Racing drones hit gates with the tips of their arms. This part protects the edge of a 4 mm thick laminate tip from chipping and splitting.

Datum: motor axis on the arm's underside, x outward.
- Tip outline, as corners with radii, mirrored about x: (10.2, 0) R1.1; (20.4, 10.2) R5; (15.6, 16) R14; (9.6, 20.6) R4.5; (0, 10.7) R2.5; (-7, 17) R5.5; (-18.9, 7.5) R18. Behind that the arm is 15 mm wide.
- Four M3 motor screws with nylon patches pass up through the part at 45°, 135°, 225° and 315°, on radii of 8, 9.5, 8 and 9.5 mm. Their flanges are 6.9 mm across and bear on it.
- The arm's 7 mm centre hole stays open.
- Nothing may rise above the arm's upper face, where the motor sits on a 1.4 mm TPU pad.
- Sun, dust, repeated knocks. 12,000 a year.

The edge needs something that gives and springs back, so the guard is a TPU shoe. At 12,000 a year it is injection-moulded in a simple two-plate mould.

A 1.6 mm floor lies under the arm, and a rim about 1.3 mm thick follows the tip's outline up to the arm's upper face, level with it. The pocket clears the laminate by 0.15 mm at the floor and widens upward by 1° of draft, so the guard pushes on by hand. It ends 16 mm behind the motor axis, past the rear lobes. That end face leans 4°, because the two mould halves shut on each other there.

The motor screws clamp the floor, and no other fastening is needed. TPU creeps under the flanges and the clamp slackens, so it is the nylon patches that keep the screws from backing out; plain screws won't do. Their holes are round, 3.4 mm, not slotted, so each flange bears on TPU all the way round. The 7 mm centre hole matches the arm's.

The part in build123d (millimetres):

```python
"""Arm guard. Origin under the motor's axis, on the guard's underside; the arm's underside lies at z = GUARD_FLOOR."""

from math import atan2, copysign, cos, radians, sin, tan
from build123d import *

ARM_T = 4
FIT, CORED_HOLE = 0.25, 3.4  # mouldings on carbon edges and round M3 screws
DRAFT = 1
SHUT_OFF = 4
MOTOR_HOLES = (8, 9.5)
MOTOR_SCREW_AT = [(MOTOR_HOLES[k % 2] * cos(radians(45 + 90 * k)), MOTOR_HOLES[k % 2] * sin(radians(45 + 90 * k))) for k in range(4)]
SEAT_HOLE = 7
GUARD_WALL, GUARD_FLOOR, GUARD_BACK, GUARD_EDGE = 1.3, 1.6, 16, 0.4


class Outline(BaseSketchObject):
    """A polygon of corners (x, y) or (x, y, radius), grown outward by `grow`."""

    def __init__(self, corners, grow=0, mode=Mode.ADD):
        points = [Vector(c[0], c[1]) for c in corners]
        sense = copysign(1, sum(a.cross(b).Z for a, b in zip(points, points[1:] + points[:1])))
        turns = []
        for before, point, after, corner in zip(points[-1:] + points, points, points[1:] + points[:1], corners):
            way_in, way_out = (point - before).normalized(), (after - point).normalized()
            turn = atan2(way_in.cross(way_out).Z, way_in.dot(way_out))
            left = (way_in + way_out).normalized().rotate(Axis.Z, 90)
            point -= left * (sense * grow / cos(turn / 2))
            radius = max(corner[2] + grow * sense * copysign(1, turn), 0.4) if len(corner) > 2 else 0
            reach = radius * abs(tan(turn / 2))
            turns.append((point - way_in * reach, point + left * copysign(radius / cos(turn / 2) - radius, turn), point + way_out * reach))
        with BuildLine(mode=Mode.PRIVATE) as line:
            for (start, middle, end), (following, _, _) in zip(turns, turns[1:] + turns[:1]):
                if (end - start).length > 1e-6:
                    ThreePointArc(start, middle, end)
                if (following - end).length > 1e-6:
                    Line(end, following)
        face = Face(line.wire())
        super().__init__(face if face.normal_at().Z > 0 else -face, mode=mode)


def flipped(corners):
    """The mirror image across the x axis, in the order that continues the outline."""
    return [(x, -y, *r) for x, y, *r in reversed(corners) if y]


def both_sides(corners):
    return corners + flipped(corners)


ARM_TIP = [(10.2, 0, 1.1), (20.4, 10.2, 5), (15.6, 16, 14), (9.6, 20.6, 4.5), (0, 10.7, 2.5), (-7, 17, 5.5), (-18.9, 7.5, 18)]
TIP_ALONE = both_sides(ARM_TIP + [(-40, 7.5)])


def drafted(corners, small, large, grow=0, angle=DRAFT):
    """A prism between two heights. At the height `small` it has the outline of `corners`; toward `large` it widens by `angle`."""
    with BuildPart() as prism:
        for z in small, large:
            with BuildSketch(Plane.XY.offset(z)):
                Outline(corners, grow + abs(z - small) * tan(radians(angle)))
        loft(ruled=True)
    return prism.part


def open_end(x):
    """The plane in which a shoe ends. It leans, because core and cavity meet there"""
    return Plane((x, 0, 0), z_dir=(cos(radians(SHUT_OFF)), 0, sin(radians(SHUT_OFF))))


high = GUARD_FLOOR + ARM_T
with BuildPart() as guard:
    add(drafted(TIP_ALONE, 0, high, FIT + GUARD_WALL - 0.1))
    chamfer(guard.edges().filter_by(Plane.XY), GUARD_EDGE)
    add(drafted(TIP_ALONE, GUARD_FLOOR, high, FIT - 0.1), mode=Mode.SUBTRACT)
    split(bisect_by=open_end(-GUARD_BACK))
    Hole(SEAT_HOLE / 2)
    with Locations(*MOTOR_SCREW_AT):  # round holes, so that each screw's flange bears all round
        Hole(CORED_HOLE / 2)

result = guard.part
```
